Design the mount that holds the lift gearmotor in line with the screw jack of a small AGV. We build 200 a year.

Datum: the lift table's top, directly under the shaft.

The shaft lies level, 38 mm up. The gearhead has a 40 mm pilot, 4 mm long, and four M5 threads, 12 mm deep, on a 52 mm circle at 45° to the vertical. The table offers two M6 threads, 27 mm each side of the shaft, on a line square to it. A coupling joins gearhead and jack, so the shaft's height and squareness matter.

Torque about the shaft reaches 11.7 N m. The gearmotor weighs 2.7 kg and overhangs the mount.

For service, the mount must come free with a long key from straight above, because the carriage over it stays in place. With the load plate off, a 12 mm hole in the carriage lies open above each of the two M6 threads.

Access from above decides the shape. An angle bracket would put its screws beside the gearhead, under the overhanging motor. A solid block lets two long M6 screws run down through its full height, with their heads on top where a key reaches them.

The block is 70 × 70 × 15 mm S235. The 6.6 mm screw holes, 27 mm out, pass between the 40 mm seat and the block's sides, with 3.7 mm of steel on the inside and 4.7 mm outside. They also clear the four gearhead holes.

The 11.7 N m acts on screws 54 mm apart, about 220 N each. The gearmotor's 26 N, centred about 75 mm behind the block, also tips it over the foot's rear edge, only 7.5 mm from the screws. That adds about 130 N to each, so the more loaded one bears about 350 N. A tightened M6 clamps with several thousand newtons, so two are enough.

The blank is cut by laser. Its foot is then milled square, and the seat is bored from that foot, so the shaft's height doesn't depend on the laser cut. A lead-in helps the pilot enter, and the top corners are rounded by 3 mm.

The part in OpenSCAD (millimetres):

```openscad
// Motor block.

$fn = 96;

WORM_Z = 38;
MOTOR_BLOCK_W = 70;
MOTOR_BLOCK_H = 70;
MOTOR_BLOCK_T = 15;
MOTOR_BLOCK_FEET = [-27, 27];
LIFT_PILOT_D = 40;
LIFT_PCD = 52;
CLEAR_5 = 5.5;
CLEAR_6 = 6.6;
CORNER_R = 3;
eps = 0.01;

// A through hole down from the face at z = 0.
module bore(diameter, depth) {
    translate([0, 0, -depth - eps])
        cylinder(d = diameter, h = depth + 2 * eps);
}

// A 45 degree chamfer at the mouth of a bore.
module lead_in(diameter, size = 0.5) {
    translate([0, 0, -size])
        cylinder(r1 = diameter / 2, r2 = diameter / 2 + size + eps, h = size + eps);
}

module block() {
    rotate([90, 0, 0])
        linear_extrude(MOTOR_BLOCK_T, center = true)
            hull() {
                translate([-MOTOR_BLOCK_W / 2, 0])
                    square([MOTOR_BLOCK_W, MOTOR_BLOCK_H - CORNER_R]);
                for (side = [-1, 1])
                    translate([side * (MOTOR_BLOCK_W / 2 - CORNER_R), MOTOR_BLOCK_H - CORNER_R])
                        circle(r = CORNER_R);
            }
}

difference() {
    block();

    // Motor face: its z points out along +y, its y up.
    translate([0, MOTOR_BLOCK_T / 2, WORM_Z])
        rotate([90, 0, 180]) {
            bore(LIFT_PILOT_D, MOTOR_BLOCK_T);
            lead_in(LIFT_PILOT_D);
            for (k = [0:3])
                rotate([0, 0, 45 + 90 * k])
                    translate([LIFT_PCD / 2, 0, 0])
                        bore(CLEAR_5, MOTOR_BLOCK_T);
        }

    for (x = MOTOR_BLOCK_FEET)
        translate([x, 0, MOTOR_BLOCK_H])
            bore(CLEAR_6, MOTOR_BLOCK_H);
}
```
